- The inner half of a split wheel for a small outdoor rover. It bolts back to back against an outer half, with a tubed tyre between them.
- Datum: the plane where the halves meet, on the wheel's axis, in mm.
- Tyre: 6 inch bead (152.4 seat), 13 wide, pressed outward against a flange whose inner side is about 57 from the datum.
- Hub spigot: 47.6 across.
- On one 90 circle: three M8 wheel bolts, 120° apart, and six M6 studs from the outer half, 60° apart and 30° off the bolts.
- Loads: 834 N upright, 667 N sideways at the tread (180 radius), and about 3 kN on the flange from 1 bar of air.
- Wet grit and knocks; the tube must not chafe.
- Needed: 200 a year.

This is a thin round shell, and 200 a year don't pay for press tools. It is spun from a 2 mm DC01 blank, which stretches well, then drilled and painted against wet grit.

Spinning sets the section. From the flat disc it widens all the way: 130 mm at the root, 152.4 at the bead seat and 184 at the lip. So it comes off a one-piece former. Every bend is rounded, which also spares the tube.

The seat is about 22 mm wide for a 13 mm bead, and the flared lip takes the air's push. Because the wheel splits, the tyre never has to be levered over that lip.

The 48 mm bore centres on the hub with 0.2 mm all round. Bolts get 9 mm holes and studs 6.6 mm, so both patterns go together without forcing.

CAD program (build123d, mm):

```python
"""Rim half."""

from math import radians, sin, tan
from build123d import *

CLEAR = {3: 3.4, 4: 4.5, 5: 5.5, 6: 6.6, 8: 9.0, 10: 11.0}
RIM_SEAT, RIM_LIP, RIM_HALF, RIM_T, RIM_BORE = 76.2, 92, 60, 2, 24  # 6 inch bead seat
LUG_CIRCLE = 45
LUG_ANGLE = 12
RIM_STUDS = 6
DOWN = (Align.CENTER, Align.CENTER, Align.MAX)


def outline(*corners, on=Plane.XY):
    """A face through corners (u, v); a third value rounds the corner, or chamfers it if negative."""
    points, edges, ends = [Vector(c[0], c[1]) for c in corners], [], []
    for k, corner in enumerate(corners):
        p, size = points[k], corner[2] if len(corner) > 2 else 0
        a, b = (points[k - 1] - p).normalized(), (points[(k + 1) % len(points)] - p).normalized()
        half = radians(a.get_angle(b)) / 2
        leg = size / tan(half) if size > 0 else -size
        ends.append((p + a * leg, p + b * leg))
        if size > 0:
            edges.append(Edge.make_three_point_arc(p + a * leg, p + (a + b).normalized() * (size / sin(half) - size), p + b * leg))
        elif size < 0:
            edges.append(Edge.make_line(*ends[-1]))
    edges += [Edge.make_line(ends[k - 1][1], ends[k][0]) for k in range(len(ends)) if (ends[k - 1][1] - ends[k][0]).length > 1e-6]
    face = Face(Wire(edges))
    return on * (face if face.normal_at().Z > 0 else -face)


def strip(path, t, radii=None, on=Plane.XY):
    """The edge of a bent sheet: it lies t thick on the left of the path. Inside radii are t unless given."""
    points = [Vector(*p) for p in path]
    ways = [(b - a).normalized() for a, b in zip(points, points[1:])]
    lefts = [Vector(-w.Y, w.X) for w in ways]
    near, far = [tuple(path[0])], [tuple(points[0] + lefts[0] * t)[:2]]
    for k in range(1, len(points) - 1):
        r, leftward = radii[k - 1] if radii else t, ways[k - 1].cross(ways[k]).Z > 0
        mitre = points[k] + (lefts[k - 1] + lefts[k]) * (t / (1 + lefts[k - 1].dot(lefts[k])))
        near.append((*path[k], r + t * leftward))
        far.append((mitre.X, mitre.Y, r + t * (not leftward)))
    return outline(*near, tuple(path[-1]), tuple(points[-1] + lefts[-1] * t)[:2], *far[::-1], on=on)


def circle(r, count, z=0, start=0):
    return [Rot(0, 0, start + 360 * k / count) * Pos(r, 0, z) for k in range(count)]


def drill(places, d, depth):
    with Locations(*places):
        Cylinder(d / 2, depth, align=DOWN, mode=Mode.SUBTRACT)


def lug_bolts(z):
    return circle(LUG_CIRCLE, 3, z, LUG_ANGLE)


def rim_studs(z):
    return circle(LUG_CIRCLE, RIM_STUDS, z, LUG_ANGLE + 180 / RIM_STUDS)


RIM_PATH = [(RIM_BORE, 0), (65, 0), (67, 27), (RIM_SEAT - 0.4, 35), (RIM_SEAT, RIM_HALF - 3), (RIM_LIP - 4, RIM_HALF - 2), (RIM_LIP, RIM_HALF + 2)]
RIM_RADII = (5, 4, 4, 4, 4)
stud_hole = CLEAR[6]

with BuildPart() as rim:
    revolve(strip(RIM_PATH, RIM_T, RIM_RADII, on=Plane.XZ), Axis.Z)
    drill(lug_bolts(RIM_T), CLEAR[8], RIM_T)
    drill(rim_studs(RIM_T), stud_hole, RIM_T)

result = rim.part
```
